- Closes two pump chambers, side by side in a pod, from above. One pump runs at a time.
- Datum: the chambers' top edges, z 0, pod centre, mm.
- The pod's wall surrounds it. Quarter outline of the pod: (73,0)R170, (62,62)R46, (0,73)R170; the inner face lies 2.7 inside this.
- Pod bosses at z 0 take 2.9 mm tapping screws at (20,32), (-20,-32), (30,-52) and (-30,52).
- Two more 2.9 mm screws pass upward at (0,60) and (0,-60) into a cap, which stands on this piece with its foot at z 2.
- A foam block fills the cap. It lies on this piece and clears the cap's inside by 0.3.
- Chambers are up to 58.5 wide. Working pressure is 0.05 bar, upward. The running pump drives a jet of 3 N through an outlet of 35 x 17.6.
- The shaft ends stop at z -4.3.
- Water trapped under the cap must drain into the space between the chambers, near x 0.
- Chlorinated pool water.
- 30,000 a year.

Nothing below reaches the level of the chamber edges, so a flat plate will do, and it is the cheapest mould: an ABS plate with an edge gate.

It is 2 mm thick, as the cap's position asks. The chambers' edges lie below it and cannot hold it down against the pressure; the screws do. As a strip of 84.6 mm between the screws at (20,32) and (30,-52), it sees about 6.7 MPa at 0.005 MPa, which ABS bears easily, but alone it would bow by 2.2 mm. The foam in the cap stops it after 0.3 mm. Held at the screws and under the cap's rim, it leaves a gap of about 0.15 mm on average round a chamber's edge of 210 mm, or 32 mm². At 3.2 m/s and a flow factor of 0.6, 0.06 l/s escapes. That is 4% of the jet's 1.4 l/s, and would be twice as much with 0.3 mm all round. The pump loses little through that gap, and no gasket is used.

The edge follows the pod's outline 3 mm inside, which leaves 0.3 mm to the wall. Once its gate is cut to within 0.2 mm of the edge, the plate drops in and is placed by its screws. All six screw holes are 3.2 mm, clear of the 2.9 mm thread. Two further holes of 3 mm, at (0,40) and (0,-30), lie outside both chambers and drain the cap without leaking pump pressure. The foam floats off them while there is water to drain.

The part in CadQuery (millimetres):

```python
"""Pump cover."""

from math import atan2, cos, pi, sin, tan
import cadquery as cq

WALL = 2.5  # of the pod
CLEAR_SMALL = 3.2
POD = [(73, 0, 170), (62, 62, 46), (0, 73, 170)]
PUMP_COVER_T = 2
PUMP_SCREWS = [(20, 32), (-20, -32), (30, -52), (-30, 52)]
CAP_SCREWS = [(0, 60), (0, -60)]

# The straight run between the side bend and the corner bend, moved inward by the wall and its gap
(side, _, side_r), (corner, _, corner_r), _ = POD
inset = WALL + 0.5
lean = atan2(side - corner, corner)
side_run = side_r * tan(lean)
corner_run = corner_r * tan(pi / 4 - lean)
ax = side - side_run * sin(lean) - inset * cos(lean)
ay = side_run * cos(lean) - inset * sin(lean)
bx = corner + corner_run * sin(lean) - inset * cos(lean)
by = corner - corner_run * cos(lean) - inset * sin(lean)

cover = (
    cq.Workplane("XY")
    .moveTo(ax, ay)
    .lineTo(bx, by)
    .tangentArcPoint((by, bx), relative=False)
    .lineTo(ay, ax)
    .tangentArcPoint((-ay, ax), relative=False)
    .lineTo(-by, bx)
    .tangentArcPoint((-bx, by), relative=False)
    .lineTo(-ax, ay)
    .tangentArcPoint((-ax, -ay), relative=False)
    .lineTo(-bx, -by)
    .tangentArcPoint((-by, -bx), relative=False)
    .lineTo(-ay, -ax)
    .tangentArcPoint((ay, -ax), relative=False)
    .lineTo(by, -bx)
    .tangentArcPoint((bx, -by), relative=False)
    .lineTo(ax, -ay)
    .tangentArcPoint((ax, ay), relative=False)
    .close()
    .extrude(PUMP_COVER_T)
)

cover = (
    cover.faces(">Z")
    .workplane(origin=(0, 0, 0))
    .pushPoints(PUMP_SCREWS + CAP_SCREWS)
    .hole(CLEAR_SMALL)
    .pushPoints([(0, 40), (0, -30)])  # drain the cap into the room round the volutes
    .hole(3)
)

result = cover
```
